A carried speaker case needs a tough, dark skin on the upper part of its wooden shell. The shell is 237 mm deep. Seen from the front it is 440 mm wide at a band, and its sides lean in 4° to a flat top 323 mm higher, with 20 mm radii at the two top corners. Below the band another skin in a lighter colour begins; separate skins cover the front. Two handle bushes 14 mm in diameter stand up through the top, 76 mm either side of the centre and 11.5 mm ahead of mid-depth, and the handle hides them. The case gets knocked in vans and racks. 2,000 sets a year.

Knocks land on the top corners, so there should be no seam there. One strip of grained leathercloth, 0.5 mm thick, runs from the band up one side, over the top and down to the band on the other side. It is 237 mm wide and about 1.03 m long. The 20 mm corners let it bend without creasing, and its only cut ends lie at the band, where the colour changes anyway.

The strip is cut flat on a steel-rule die, holes included, and glued to the finished shell. The two holes are 15 mm, which leaves about 0.5 mm round each bush for the stretch and placing of a long glued strip. The handle covers that gap.

The model, in CadQuery:

```python
"""Upper covering."""

from math import cos, radians, tan
import cadquery as cq

HALF = 220
UP = 323
TAPER = 4
SKIN = 0.5  # grained leathercloth over the wood
DEPTH = 270
WALL = 18
DOOR_T = 15
TOP_R = 20
COS, TAN = (f(radians(TAPER)) for f in (cos, tan))
SHELL = DEPTH - WALL - DOOR_T
MID = WALL + SHELL / 2
HANDLE_Y = 125
LIFT_X = 76
BUSH_D = 14


def half(v, inset=0):
    """Half the case's width at the height v."""
    return HALF - abs(v) * TAN - inset / COS


BUSHES = [(s * LIFT_X, HANDLE_Y - MID) for s in (-1, 1)]


def tapered(inset, high, r_high):
    """The case's upper part up to a height, drawn in by inset at the sides."""
    low_x, high_x = half(0, inset), half(high, inset)
    return (
        cq.Workplane("XZ")
        .polyline([(low_x, 0), (high_x, high), (-high_x, high), (-low_x, 0)])
        .close()
        .extrude(SHELL / 2, both=True)
        .edges("|Y and >Z")
        .fillet(r_high)
    )


# One strip from the band, over the top, to the band
result = (
    tapered(-SKIN, UP + SKIN, TOP_R + SKIN)
    .cut(tapered(0, UP, TOP_R))
    .copyWorkplane(cq.Workplane("XY", origin=(0, 0, UP + SKIN)))
    .pushPoints(BUSHES)
    .hole(BUSH_D + 1)
)
```
